- Keeps apart the inner rings of a preloaded bearing pair in a robot arm's joint. Two joints per robot, 400 a year.
- Bearings: angular contact, back to back, 15 mm bore, 24 mm outside, 5 mm wide.
- Post through the middle: 15 mm. A locknut clamps the inner rings and this part with about 1 kN.
- A separate sleeve, 21 mm bore, keeps the outer rings apart and turns round this part. It will be made to the same length.
- Both bearings and the gap between them have 20 mm of height.
- The joint carries up to 3.2 N m of tilt.
- The light factory preload must survive: the two lengths may differ by 0.002 mm at most.

Tilt decides the length. With the bearings touching, their centres are 5 mm apart, and 3.2 N m puts 640 N on each, leaving out the help of their contact angle. An 8 mm spacer makes that 13 mm and 250 N. The stack is then 18 mm tall, inside the 20 mm allowed.

Turning alone won't hold 0.002 mm, so the part is turned from 303 bar and its ends are ground together with the outer sleeve. The two stay together as a set from then on.

The bore is 15.1 mm, loose on the post, because only the end faces matter. The outside is 17.6 mm, which bears on the inner ring and leaves 1.7 mm to the turning sleeve. After 0.3 mm chamfers the contact ring is about 33 mm², so 1 kN presses it with 30 MPa and it keeps its length.

CAD program (CadQuery, mm):

```python
"""Inner spacer."""

import cadquery as cq

LEAD_IN = 0.3
B71802 = (15, 24, 5)
RACE_IN = 17.6
SPACER_L = 8

# a plain ring, with a lead-in on each corner
spacer = (
    cq.Workplane("XY")
    .circle(RACE_IN / 2)
    .circle((B71802[0] + 0.1) / 2)
    .extrude(SPACER_L)
    .edges("%CIRCLE")
    .chamfer(LEAD_IN)
)

result = spacer
```
